This part carries one driven wheel of a robotic mower and brings it the gearmotor's torque, 2.5 N m rated and 5 N m peak. Positions run outward from the inner face of the inner bearing. Two 6001 bearings (12 x 28 x 8) lie at 0 to 8 and 16 to 24 mm. A lip seal for a 16 mm shaft lies at 25 to 32. The wheel's hub, with a 12.14 mm bore and two flats 8.64 apart, lies at 35 to 47, followed by a 1.6 mm washer and an M8 lock nut. The motor's shaft ends in a tang 5 mm thick and 8 wide, from -11 to -4, which must not receive the wheel's weight. In the worst case the whole mower, 92 N, stands on the wheel at 45 mm. Wet grass surrounds the outer end. 40,000 are needed a year.

Bearing seats, a seal land and a thread on one line make this a turned part, from tempered 42CrMo4 bar. The flats and the slot are milled, and the surface is nickel plated except on the bearing seats. The thread stands in the wet and is plated too, so its pitch diameter is cut smaller by four times the nickel's thickness.

It is 69.5 mm long. The seats are 12.01 mm, a light press in the bearings. A 16 mm collar serves as the outer bearing's shoulder, the seal's running surface and the stop for the wheel; a circlip groove holds the inner bearing. At the outer bearing 92 N x 25 mm gives 2.3 N m, only 14 MPa in a 12 mm round.

Flats 8.5 mm apart drive the wheel. They end 0.1 mm inside the hub, so the nut clamps the hub and not the axle. The motor's end has a slot 5.25 mm wide and 7 mm deep. Its 0.25 mm of play passes torque but keeps the wheel's weight off the gearbox.

The part in FreeCAD (millimetres):

```python
"""Axle. Along z, from the middle of the mower. The bearing seats are m5."""

import FreeCAD as App
import Part
from FreeCAD import Vector

WHEEL_IN = 146
HUB_Z = (6, 18)
BEARING_6001 = (12, 28, 8)
AXLE_BEARINGS_Y = (117, 133)
AXLE_SEAL = (16, 30, 7)
AXLE_D, AXLE_Y, AXLE_FLATS, AXLE_THREAD = 12, (106.5, 176), 8.5, 8
TANG_W = 5
TANG_PLAY = 0.25
TANG_DEEP = 7
SEAT_OVER = 0.01
CIRCLIP_GROOVE = (11.5, 1.1)  # DIN 471


def spun(profile):
    """A section (radius, z), turned about Z."""
    points = [Vector(r, 0, z) for r, z in profile]
    face = Part.Face(Part.makePolygon(points + points[:1]))
    return face.revolve(Vector(0, 0, 0), Vector(0, 0, 1), 360)


def axle_steps():
    """Where the seal's land begins and ends, and where the wheel's seat ends."""
    return AXLE_BEARINGS_Y[1] + BEARING_6001[2], WHEEL_IN + HUB_Z[0], WHEEL_IN + HUB_Z[1] - 0.1


(start, end), (collar, seat, shoulder) = AXLE_Y, axle_steps()
groove, r, fit, seal = AXLE_BEARINGS_Y[0] - CIRCLIP_GROOVE[1], AXLE_D / 2, (AXLE_D + SEAT_OVER) / 2, AXLE_SEAL[0] / 2
relief = AXLE_THREAD / 2 - 0.8

inner = spun([(0, start), (fit - 0.5, start), (fit, start + 0.5), (fit, groove), (CIRCLIP_GROOVE[0] / 2, groove),
              (CIRCLIP_GROOVE[0] / 2, AXLE_BEARINGS_Y[0]), (fit, AXLE_BEARINGS_Y[0]),
              (fit, collar), (seal, collar), (seal, seat - 1.5), (seal - 0.5, seat), (0, seat)])
outer = spun([(0, seat), (r, seat), (r, shoulder - 0.5), (r - 0.5, shoulder), (relief, shoulder), (relief, shoulder + 2),
              (AXLE_THREAD / 2, shoulder + 2), (AXLE_THREAD / 2, end - 0.8), (relief, end), (0, end)])
# A quarter turn puts the seam where a flat removes it
outer = outer.rotated(Vector(0, 0, 0), Vector(0, 0, 1), 90)

for y in (-AXLE_FLATS / 2 - 4, AXLE_FLATS / 2):
    outer = outer.cut(Part.makeBox(AXLE_D, 4, shoulder - seat, Vector(-AXLE_D / 2, y, seat)))

slot_w = TANG_W + TANG_PLAY
inner = inner.cut(Part.makeBox(AXLE_D + 2, slot_w, 2 * TANG_DEEP,
                               Vector(-AXLE_D / 2 - 1, -slot_w / 2, start - TANG_DEEP)))

result = inner.fuse(outer).removeSplitter()
Part.show(result)
```
